- Keeps a pleated glass-fibre filter tube from bursting outward when it clogs.
- Tube: 72 mm outside, 76 mm long; its folds lie against this part.
- End caps: each takes the last 6 mm in an epoxy-filled channel whose outer wall has a 73.6 mm bore.
- A felt sleeve, 71.5 mm bore, is stretched over the outside between the caps.
- Load when clogged: 0.7 bar from inside, and 285 N of pull between the caps.
- 31 m³/h of gas and the separated oil pass outward through it.
- Oil at 80 °C.
- 2,000 a year, plus yearly replacements.

Between the 72 mm tube and the 73.6 mm channel there is room for thin sheet only. I use 0.6 mm stainless 304, punched flat, rolled and butt welded, which ends at 73.2 mm.

Eight rows of 27 holes, 6 mm across, open about 40 % of the length between the caps. The rows are 7.8 mm apart, so 1.8 mm of metal stands between holes. Hoop stress there is 0.07 x 36 / 0.6 x 7.8 / 1.8 = 18 MPa. The pull adds 7 MPa lengthwise on the 40 mm² left across a row. Both are low for this steel, and larger holes would leave the pleats less support.

The ends stay plain for 7.7 mm, more than the 6 mm potting depth, so no hole lets epoxy out. A plain strip is also left along the seam for the weld.

The part in FreeCAD (millimetres):

```python
"""Support cage. Perforated strip, rolled, with a welded butt seam on +x."""

from math import pi, cos, sin

import FreeCAD as App
import Part
from FreeCAD import Vector

TUBE_D = 72
TUBE_L = 76
CAGE_T, CAGE_HOLE, CAGE_ROWS, CAGE_AROUND, CAGE_PITCH = 0.6, 6, 8, 27, 7.8
CAGE_D = TUBE_D + 2 * CAGE_T
CAGE_GIRTH = pi * (CAGE_D - CAGE_T)
CAGE_HOLES = [((i + 1) * CAGE_GIRTH / (CAGE_AROUND + 1), TUBE_L / 2 + (j - (CAGE_ROWS - 1) / 2) * CAGE_PITCH)
              for i in range(CAGE_AROUND) for j in range(CAGE_ROWS)]


def ring(outside, bore, height):
    return Part.makeCylinder(outside / 2, height).cut(Part.makeCylinder(bore / 2, height))


cage = ring(CAGE_D, TUBE_D, TUBE_L)
holes = []
for along, z in CAGE_HOLES:
    angle = 2 * pi * along / CAGE_GIRTH
    outward = Vector(cos(angle), sin(angle), 0)
    start = outward * (CAGE_D / 2 - 2 * CAGE_T) + Vector(0, 0, z)
    holes.append(Part.makeCylinder(CAGE_HOLE / 2, 4 * CAGE_T, start, outward))
cage = cage.cut(holes)

result = cage
Part.show(result)
```
